- Double-acting piston of a miniature gripper: 7 bar on either face, 2.68 mm stroke. 1,500 a year.
- Datum: underside, which stops on the flat bore floor.
- Bore 14.3 mm; O-ring 11.5 × 1.5.
- Air enters through 1 mm side drillings. One is centred 0.22 above the bore floor; the other is 3.69 above the underside when the piston is up. Both must stay open at the stops.
- Cap: underside 3.95 above the datum when the piston is up, with a central hollow 7.5 across and 1 deep.
- Shaft: 4.94 mm, ending 1.5 above the datum. An M3 flanged screw from above holds it: flange 6.9, head 1.65 high, sealed by a 3 × 0.6 O-ring.
- It carries a ring magnet, 10 × 7 × 1.5, bonded in and read by switches outside the housing.

Everything has to fit in 3.95 mm of height, so the piston is 3.7 high and its pockets nest inside one another. It is turned from 6061-T6, which doesn't disturb the magnet's field, and lightly anodised.

The outside is 14.2. A groove 11.7 across and 1.9 wide squeezes the O-ring by 13%, enough to seal without much drag. Inside that groove lies the magnet's pocket, 10.2 across and 1.85 deep, with 0.75 of wall between them.

A boss 6.9 across does three jobs: it centres the magnet, stops on the bore floor, and holds the rim 0.3 up so that air gets under it from the lower drilling. On top, the crown is set back to 12 across for 0.3 of height, which keeps the upper drilling open.

The screw's flange sits in a 0.7 recess. Below it, a 0.48 seat squeezes the small O-ring by 20%. The head then clears the cap's hollow by 0.3.

The part in FreeCAD (millimetres):

```python
"""Piston. Underside at z = 0"""

import FreeCAD as App
import Part
from FreeCAD import Vector

EDGE = 0.15  # broken edge of turned pieces
PISTON_D = 14.2
PISTON_LAND = 0.6
PISTON_GROOVE_D, PISTON_GROOVE_W = 11.7, 1.9
BOSS_D, BOSS_H = 6.9, 0.3  # centres the magnet, stops on the bore floor and keeps the lower port open
CROWN_D, CROWN_H = 12, 0.3  # set back to keep the upper port open
PISTON_H = BOSS_H + 2 * PISTON_LAND + PISTON_GROOVE_W + CROWN_H
POCKET_D, POCKET_H = 10.2, 1.85
SOCKET_D, SOCKET_H = 5, 1.5
PISTON_HOLE_D = 3.2
SCREW_SINK_D, SCREW_SINK_H = 7.2, 0.7  # the screw's flange bears round its seal on 10 mm2 or more
SCREW_SEAT_D, SCREW_SEAT_H = 4.4, 0.48

r, groove = PISTON_D / 2, BOSS_H + PISTON_LAND
deck = PISTON_H - CROWN_H
sink = PISTON_H - SCREW_SINK_H
seat = sink - SCREW_SEAT_H

# half section as (radius, height)
profile = [
    # underside: boss and pocket
    (SOCKET_D / 2 + EDGE, 0), (BOSS_D / 2, 0), (BOSS_D / 2, POCKET_H), (POCKET_D / 2, POCKET_H), (POCKET_D / 2, BOSS_H),
    # lands and groove
    (r - EDGE, BOSS_H), (r, BOSS_H + EDGE), (r, groove), (PISTON_GROOVE_D / 2, groove),
    (PISTON_GROOVE_D / 2, groove + PISTON_GROOVE_W), (r, groove + PISTON_GROOVE_W), (r, deck - EDGE), (r - EDGE, deck),
    # crown
    (CROWN_D / 2, deck), (CROWN_D / 2, PISTON_H),
    # screw sink, seat and hole
    (SCREW_SINK_D / 2, PISTON_H), (SCREW_SINK_D / 2, sink), (SCREW_SEAT_D / 2, sink), (SCREW_SEAT_D / 2, seat),
    (PISTON_HOLE_D / 2, seat), (PISTON_HOLE_D / 2, SOCKET_H),
    # socket
    (SOCKET_D / 2, SOCKET_H), (SOCKET_D / 2, EDGE),
]
points = [Vector(x, 0, z) for x, z in profile]
section = Part.Face(Part.makePolygon(points + points[:1]))
piston = section.revolve(Vector(0, 0, 0), Vector(0, 0, 1), 360)

result = piston
Part.show(result)
```
